Each rear corner of a welding positioner's frame needs a foot, 120 a year, the same part left and right. The frame's side is an upright steel plate, 12 mm thick, whose lower edge runs forward 12 mm above the floor. Take its rear end and outer face as zero. The foot joins that edge and carries up to 4 kN down onto workshop concrete. An M12 floor anchor, set from above after the frame is in place, keeps the positioner from shifting, so a socket about 26 mm across has to reach the nut beside the plate. Inside the frame other walls are in the way.

The gap under the side plate sets the thickness: 12 mm, so the foot is a flat S235 bar, laser cut and painted with the frame.

It is 165 × 78 mm. Lengthwise it reaches from 25 mm behind the plate's end to 140 mm in front of it, which gives 140 mm of weld on the edge. Across, it extends 38 mm outside the plate's face and 40 mm inward, so the load comes down near the middle. On concrete, 4,000 N over this area is only 0.3 MPa.

The 14 mm anchor hole lies outside, 20 mm from the plate. A 26 mm socket then has 7 mm left for the weld. The hole is midway along the bar, so the same part turned round fits the other side.

CAD program (FreeCAD, mm):

```python
"""Rear pad.

The origin is the middle of its underside, 57.5 mm in front of the side plate's rear end and 1 mm inward of its outer face; +X is forward, +Y outward.
REAR_PAD and PAD_Y count from the frame's own zero, where that end lies at x = 10 and that face at y = 322.
"""

import FreeCAD as App
import Part
from FreeCAD import Vector

PLATE_T = 12
REAR_PAD = (-15, 150)
PAD_Y = (282, 360)
PAD_ANCHOR = 14
REAR_ANCHOR_Y = 21

length = REAR_PAD[1] - REAR_PAD[0]
width = PAD_Y[1] - PAD_Y[0]

pad = Part.makeBox(length, width, PLATE_T, Vector(-length / 2, -width / 2, 0))
anchor_hole = Part.makeCylinder(PAD_ANCHOR / 2, PLATE_T, Vector(0, REAR_ANCHOR_Y, 0))

result = pad.cut(anchor_hole)
Part.show(result)
```
